A servo rotor needs metal at both ends that can be drilled away to balance it. Two per rotor make 16,000 a year.

- It sits on a steel shaft seat of 30.03 mm, directly against the rotor's iron core. One lies between the core and a 35 mm collar on the shaft; the other has only the core beside it and must hold itself.
- Axial room: 4 mm at the collar end.
- The magnets at the core's ends reach from radius 26 to 29. The ring must not short their field.
- The whole rotor is pushed through a 60 mm bore with a running gap of 0.65 mm, so the ring must stay inside the rotor's 58.7 mm.
- At least 15 g mm of correction must be possible in each ring.
- It must stay tight at 3,000 rpm and 110 °C.

Lying against the magnets' ends rules out steel, so the ring is aluminium. That expands more than the shaft: over 90 K a 30 mm bore gains 0.03 mm on it. The bore is therefore 29.95 mm, 0.08 mm under the seat, and 0.05 mm of grip remains when hot.

Cold, that fit strains the bore by 0.08/30, or up to 187 MPa. 7075-T6 bears this with a wide margin, where a soft alloy would come close to yielding.

The outside is 57 mm, 0.85 mm inside the rotor's surface all round, so the ring never touches the bore during assembly. At 4 mm thick it fills the room at the collar. The balancing holes must stop short of the core and the magnets behind the ring. Six holes from a 5 mm drill, side by side at radius 24 and 3.5 mm deep at the point, remove 0.8 g, which, spread over their arc, makes about 18 g mm. The ring is turned from tube and parted off, then faced. Chamfers of 0.5 mm on every edge guide it onto the shaft and let both rings be the same part.

The part in CadQuery (millimetres):

```python
"""Balance ring."""

import cadquery as cq

LEAD = 0.5  # lead-in chamfers
CORE_BORE = 30
CORE_SEAT_D = CORE_BORE + 0.03
BALANCE_D, BALANCE_T, BALANCE_BORE = 57, 4, CORE_SEAT_D - 0.08  # the front ring is pressed up against the stack


result = (
    cq.Workplane("XY")
    .circle(BALANCE_D / 2)
    .circle(BALANCE_BORE / 2)
    .extrude(BALANCE_T)
    .edges("%CIRCLE")
    .chamfer(LEAD)
)
```
